One nut clamps the rotor, bearing and encoder hub of a spindle together on an M6 × 0.5 shaft thread, with about 250 N, and must stay tight while the spindle reverses at up to 2,000 rpm. From the hub's top face the thread reaches 3.4 mm up and a fixed roof stands at 4.0 mm; a glass disc with a 9.3 mm bore is lowered over the tightened nut, and a fixed ring with a 10 mm bore surrounds its upper part. The need is 600 a year.

The disc passes over the nut, so 9.3 mm is the limit on its width in every direction, and a hexagon would waste much of that. I turn it round, 9 mm in diameter, from 303 bar, which cuts cleanly and needs no plating.

It is 3 mm high: six full turns of thread, plenty for 250 N, and 1 mm short of the roof. Two flats 8 mm apart take a thin spanner. They start 1.8 mm up, so the seating end stays a full ring and presses evenly on the hub. That face is cut in the same chucking as the thread and is square to it; a tilted face would bend the shaft and make the disc wobble. Thread lock holds it against the reversals, as there is no height for a second nut.

The part in OpenSCAD (millimetres):

```openscad
// Lock nut.

$fn = 96;

LEAD = 0.3;  // lead-in chamfers
NECK_D = 6;
NUT_H = 3;
NUT_D = 9;
NUT_FLATS = 8;
NUT_FLATS_Z = 1.8;

// A ring, with its outer edges chamfered.
module ring(outer, inner, z0, z1, edge = 0) {
    rotate_extrude()
        polygon([
            [inner / 2, z0],
            [outer / 2 - edge, z0],
            [outer / 2, z0 + edge],
            [outer / 2, z1 - edge],
            [outer / 2 - edge, z1],
            [inner / 2, z1]
        ]);
}

difference() {
    ring(NUT_D, NECK_D, 0, NUT_H, LEAD);
    for (side = [-1, 1])
        translate([side * (NUT_FLATS + NUT_D) / 2, 0, NUT_FLATS_Z + NUT_H / 2])
            cube([NUT_D, NUT_D, NUT_H], center = true);
}
```
